The lower tail of a field robot needs a panel through which its 46 kg battery slides out rearward. The panel joins two steel side skirts whose outer faces are 670 mm apart, and leans 5 degrees, its foot further back. Measured down the slope from its top edge, the skirts end at 185 mm. The battery is 400 mm wide and its top lies 44 mm down; it rides on a tray 414 mm wide whose floor is about 180 mm down. A removable cover with a 20 mm wide sponge seal will close the way out, and is held by M5 screws from outside. Stones and spray strike here. Thirty a year are made.

Everything the panel does lies in one plane, so it is a flat 2 mm DC01 blank, laser cut, with no bends. Steel lets it be welded to the skirts, and the set is then coated as one.

- **Opening:** 424 mm wide, 5 mm clear of the tray on each side, with its top 38 mm down, 6 mm above the battery.
- **Open foot:** the opening runs out through the lower edge, so there is no sill to lift 46 kg over. The tray's end closes that side for the seal.
- **Cover screws:** six pressed-in M5 nuts, two on each leg and two on the bridge, stand 11 mm outside the opening, in the middle of the sponge's width. No loose nut has to be reached from behind.

What remains is a leg of 123 mm on each side and a 38 mm bridge above. The bridge is slender, and the welded skirts have to hold the legs apart.

The two nuts on the bridge, 27 mm down and 75 mm to either side of the middle, are there for the seal. Without them the upper screws would stand 446 mm apart, and a 5 mm sponge squeezed to 3.5 mm pushes back with at least 10 kPa, or 0.2 N/mm. Over the 424 mm opening that push, if it stayed constant, would bow the 38 x 2 mm bridge by 0.2 x 424^4 / (384 x 210 000 x 25.3) = 3.2 mm even with its ends held fast. The sponge eases as the bridge gives way, and the two would settle at about 1.5 x 3.2 / (1.5 + 3.2) = 1 mm, so at most 0.5 mm of the 1.5 mm squeeze would be left at the middle. The cover, held by the same screws, would bow away and take more of it, so spray would get in there. Over the 150 mm spans that the two nuts leave, even 30 kPa bows the bridge by less than 0.4 mm. The cover's designer is asked for two holes to match, 6.6 mm in the cover and 5.5 mm in its sponge.

The model, in build123d:

```python
"""Rear apron."""

from math import cos, radians
from build123d import *

CLINCH_HOLES = {4: 5.4, 5: 6.4, 6: 8.7}  # self-clinching nuts
CLINCH_HOLE = CLINCH_HOLES[5]


def grid(xs, ys):
    return [(x, y) for x in xs for y in ys]


def both(size):
    return (-size, size)


PANEL = 2
HALF_W = 335
Z_SKIRT = 395
Z_REAR_WAIST = 579
SKIRT_LEAN = 5
HATCH_HALF, HATCH_TOP, HEM = 212, -38, (Z_SKIRT - Z_REAR_WAIST) / cos(radians(SKIRT_LEAN))  # half width; then heights along the slope from the top edge, negative downward
HATCH_SCREWS = grid(both(HATCH_HALF + 11), (-55, -150)) + grid(both(75), [HATCH_TOP + 11])  # on the legs, and on the bridge against the sponge's push


def span(us, vs, radius=0):
    """A rectangle between two pairs of limits."""
    with BuildSketch() as face:
        with Locations((sum(us) / 2, sum(vs) / 2)):
            Rectangle(abs(us[1] - us[0]), abs(vs[1] - vs[0]))
        if radius:
            fillet(face.vertices(), radius)
    return face.sketch


def discs(diameter, spots=((0, 0),)):
    with BuildSketch() as faces:
        with Locations(*spots):
            Circle(diameter / 2)
    return faces.sketch


def pad(sketch, height, plane=Plane.XY, mode=Mode.ADD):
    """Extrudes a sketch from a plane, into the part that is being built."""
    extrude(plane * sketch, height, dir=plane.z_dir, mode=mode)


def pocket(sketch, depth, plane=Plane.XY):
    pad(sketch, depth, plane, Mode.SUBTRACT)


def holes(diameter, spots, depth, plane=Plane.XY):
    pocket(discs(diameter, spots), depth, plane)


with BuildPart() as apron:
    pad(span(both(HALF_W), (HEM, 0)), -PANEL)
    pocket(span(both(HATCH_HALF), (2 * HEM, HATCH_TOP), 6), -PANEL)
    holes(CLINCH_HOLE, HATCH_SCREWS, -PANEL)

result = apron.part
```
